Beside a mixer's stand hangs a shelf that carries the reduction gear, and it needs a prop beneath its outer edge. Take the datum where the shelf's top meets the plane of the leg's vertical outer face. The shelf's outer flange hangs down 68 mm, with its inner face 173 mm out; the leg's face is free for welding from 108 mm below the datum downward. At a hard start the gear presses down with up to 3 kN, 90 mm out. One is needed per machine, 300 a year, for outdoor use.

A short diagonal from the leg to the far flange turns the shelf's overhang into plain compression. At 40 degrees, the 173 mm gap gives a length of 173 / cos 40° = 226 mm.

Taking moments about the leg's face, the strut lifts 3 × 90 / 173 = 1.6 kN, which is 2.4 kN along its length. S235 angle, 45 × 45 × 5 mm, has 425 mm² and sees about 6 MPa. The section is therefore chosen for easy welding, with 5 mm walls against the thicker channel, and not for strength.

Both ends are sawn at the same 40 degrees, so that they are parallel and lie flat on two upright faces. At the top, the upper 30 mm of the 59 mm cut bears on the flange and the rest hangs below it. One saw setting does both cuts, and no end plates or holes are needed.

CAD program (FreeCAD, mm):

```python
"""Shelf strut, drawn lying along x, its upper end at +x.

The origin is midway along its top corner: in place, 86.5 mm out from the
brief's datum and 111 mm below it. There x rises outward at 40 degrees and
y points down and outward.
"""

import FreeCAD as App
import Part
from FreeCAD import Vector
from math import cos, radians, tan

RAIL = {"type": "channel", "w": 180, "h": 68, "wall": 7}
ANGLE = {"type": "angle", "w": 45, "h": 45, "wall": 5}
STRUT_ANGLE = 40
STRUT_L = (RAIL["w"] - RAIL["wall"]) / cos(radians(STRUT_ANGLE))

w, h, wall = ANGLE["w"], ANGLE["h"], ANGLE["wall"]
skew = w * tan(radians(STRUT_ANGLE))

outline = Part.makePolygon([
    Vector(-STRUT_L / 2, 0, 0),
    Vector(STRUT_L / 2, 0, 0),
    Vector(STRUT_L / 2 - skew, w, 0),
    Vector(-STRUT_L / 2 - skew, w, 0),
    Vector(-STRUT_L / 2, 0, 0),
])
blank = Part.Face(outline).extrude(Vector(0, 0, h))
inside = Part.makeBox(2 * STRUT_L, w, h, Vector(-STRUT_L, wall, wall))

result = blank.cut(inside)
Part.show(result)
```
